This is the body of a servo motor. Distances run back from its front face, in mm.

1. Front flange: register 89.99 x 6 with O-ring; eight M3 screws on a 103 circle, at 33.5° and 56.5° in each quarter.
2. Steel stator, 90.1 ± 0.05 across, from 19 to 127. Torque 28.3 N m, up to 140 °C. Resin can be poured in front of it, 9 deep; under vacuum it also fills twelve notches along the stator's rim.
3. Rear bearing shield, 89.6 h7, front at 158, gripped over 9.5; thrust 90 N rearward.
4. Rear cover at 224: register 89.91 x 5.5 with O-ring, four M3 screws on a 99 circle, 56° from horizontal. It gets prised off.
5. Two 4 m6 dowels from above, at 80 and 161; they reach through into keyways in stator and shield.
6. Electronics case on a flat top, 66 wide, 55 above the axis: M4 screws at 85.5 (±10 sideways) and 186.5 (±25); lead openings 28 x 12 at 148.5, 16 x 6 at 198.
7. M8 heads, 13 across, on a 115 circle at 45°, with straight key access.
8. 3,000 a year.

Every demand on the outline is the same along the length, so I extrude the section in 6063-T6, saw it to 224 mm and bore it from both ends. A cove in each corner, with walls 33 mm from the axis, clears the M8 heads by 1.2 mm. About 4.8 mm of wall remains between cove and bore.

The extruded 87 mm bore keeps its size from 127 to 158 mm. Its two ends are the shoulders for stator and shield. The stator's bore is 90 mm, a 0.1 mm shrink fit. That fit fades near 115 °C, and with the smallest stack, only 0.05 mm tight, near 70 °C, so a 91.5 mm groove in front of the stack lets poured resin key in. The groove is round and only keeps the stack from creeping forward. Against turning, the notches tie the resin to the stack, and its bond to the bore carries the 28.3 N m: 630 N, or 0.25 MPa over its 9 mm of depth. Should the resin let go, the dowel at 80 still stops the stator by its keyway, at 50 MPa of shear.

The shield's seat is 89.5 mm for only 9.5 mm. Behind it the bore opens to 90 mm, so the shield slides freely until the last stretch.

Dowel holes are reamed to 3.98 mm to stay tight when warm. The M4 holes are blind and stop short of the bore. A notch under the rear edge takes a lever for the cover.

CAD program (CadQuery, mm):

```python
"""Housing. z = 0 is the front end; the rear lies toward -Z and the flat top toward +Y.
seam, housing_end, key_xs, case_x and the places of stack and shield count from the motor's mounting face, 24 mm in front of the housing, negative toward the rear.
tray_screws, lead_x and encoder_x count from case_x, positive toward the front."""

from math import cos, radians, sin
import cadquery as cq

frame = 100
body_length = 252
crown = 4  # rise of the curved sides
cove, cove_radius, edge_radius = 33, 7.5, 2  # the coves clear M8 socket heads
deck, deck_bevel = 55, 5  # the raised top, above the axis
seam = -24
tie_circle = 103
tie_angle = 33.5
tie_thread = 11
bore_d, raw_bore_d = 90, 87
cover_thickness = 4
housing_end = cover_thickness - body_length
cover_circle = 99
cover_angle = 56
shield_front = -182
shield_length = 14
shield_band = 4.5
shield_back = shield_front - shield_length
shield_d = 89.5
pry_notch = (14, 2.5, 1.5)  # under the rear cover's edge: width, reach, depth
stack_front = -43
stack_length = 108
stack_back = stack_front - stack_length
resin_groove = (91.5, 4, 3.15)
key_d = 4
key_hole = key_d - 0.02  # reamed under size, so that the m6 dowels stay tight in the warm housing
key_xs = (-104, shield_front - 3)  # two dowels stand in the bore, and guide stator and rear shield in
case_x = -195
tray_screws, tray_thread = [(x, s * y) for x, y in ((85.5, 10), (-15.5, 25)) for s in (1, -1)], 7.2  # the case's M4 screws, and the depth of their thread
lead_x = 22.5
lead_opening = (12, 28)
encoder_x = -27
encoder_opening = (6, 16)


def polar(radius, angle):
    return radius * cos(radians(angle)), radius * sin(radians(angle))


tie_points = [polar(tie_circle / 2, 90 * k + a) for k in range(4) for a in (tie_angle, 90 - tie_angle)]
cover_points = [polar(cover_circle / 2, 180 * k + a) for k in range(2) for a in (cover_angle, 180 - cover_angle)]


def turned(*profile):
    """A body of revolution about Z from (diameter, z) corners."""
    return (
        cq.Workplane("XZ")
        .polyline([(d / 2, z) for d, z in profile])
        .close()
        .revolve(360, (0, 0, 0), (0, 1, 0))
    )


def drilled(plane, points, d, depth, thread, thread_depth):
    """Blind holes from the plane downward, with the drill's point and, at its major diameter, a thread."""
    hole = turned((0, 0), (thread, 0), (thread, -thread_depth), (d, -thread_depth),
                  (d, -depth), (0, -depth - 0.3 * d)).val()
    return cq.Workplane(plane).pushPoints(points).eachpoint(lambda loc: hole.moved(loc), True)


def body_section(top, chamfer_size, length):
    """The motor's section: crowned sides and bottom, a flat top, a cove in each corner."""
    side, apex = frame / 2 - crown, frame / 2
    wide, high = chamfer_size
    return (
        cq.Workplane("XY")
        .moveTo(wide - cove, top)
        .lineTo(cove - wide, top)
        .lineTo(cove, top - high)
        .lineTo(cove, cove)
        .lineTo(side, cove)
        .threePointArc((apex, 0), (side, -cove))
        .lineTo(cove, -cove)
        .lineTo(cove, -side)
        .threePointArc((0, -apex), (-cove, -side))
        .lineTo(-cove, -cove)
        .lineTo(-side, -cove)
        .threePointArc((-apex, 0), (-side, cove))
        .lineTo(-cove, cove)
        .lineTo(-cove, top - high)
        .close()
        .extrude(-length)
        .edges("|Z")
        .filter(lambda e: abs(abs(e.Center().x) - cove) + abs(abs(e.Center().y) - cove) < 0.01)
        .fillet(cove_radius)
        .edges("|Z")
        .filter(lambda e: abs(abs(e.Center().x) - side) < 0.01 or abs(e.Center().y + side) < 0.01)
        .fillet(edge_radius)
    )


length, seat_end = seam - housing_end, shield_back + shield_band - seam
groove_d, groove_z = resin_groove[0], stack_front + resin_groove[1] - seam

bore = turned((0, 0), (bore_d + 1, 0), (bore_d, -1), (bore_d, stack_back - seam), (raw_bore_d, stack_back - seam),
              (raw_bore_d, shield_front - seam), (shield_d, shield_front - seam), (shield_d, seat_end), (bore_d, seat_end - 1),
              (bore_d, 1 - length), (bore_d + 1, -length), (0, -length))
groove = cq.Workplane("XY", origin=(0, 0, groove_z)).circle(groove_d / 2).extrude(resin_groove[2])
notch = (
    cq.Workplane("XY", origin=(0, pry_notch[1] - frame / 2 - 5, -length))
    .slot2D(pry_notch[0], 10)
    .extrude(pry_notch[2])
)
bevel = (
    cq.Workplane("YZ")
    .polyline([(deck - deck_bevel, 0), (deck, 0), (deck, -deck_bevel)])
    .close()
    .extrude(frame, both=True)
)

front = cq.Plane((0, 0, 0), (1, 0, 0), (0, 0, 1))
rear = cq.Plane((0, 0, -length), (1, 0, 0), (0, 0, -1))
top = cq.Plane((0, deck, case_x - seam), (0, 0, 1), (0, 1, 0))  # the flat top: x runs forward from case_x, y sideways

# the ways for the motor's leads and the encoder's cable, and the dowel holes
openings = (
    cq.Workplane(top)
    .moveTo(lead_x, 0)
    .slot2D(lead_opening[1], lead_opening[0], 90)
    .moveTo(encoder_x, 0)
    .slot2D(encoder_opening[1], encoder_opening[0], 90)
    .pushPoints([(x - case_x, 0) for x in key_xs])
    .circle(key_hole / 2)
    .extrude(-15)
)

result = (
    body_section(deck, (1, 1), length)
    .cut(bore)
    .cut(groove)
    .cut(notch)
    .cut(bevel)
    .cut(drilled(front, tie_points, 2.5, tie_thread + 2, 3, tie_thread))
    .cut(drilled(rear, cover_points, 2.5, tie_thread + 2, 3, tie_thread))
    .cut(openings)
    .cut(drilled(top, tray_screws, 3.3, tray_thread + 1.3, 4, tray_thread))
)
```
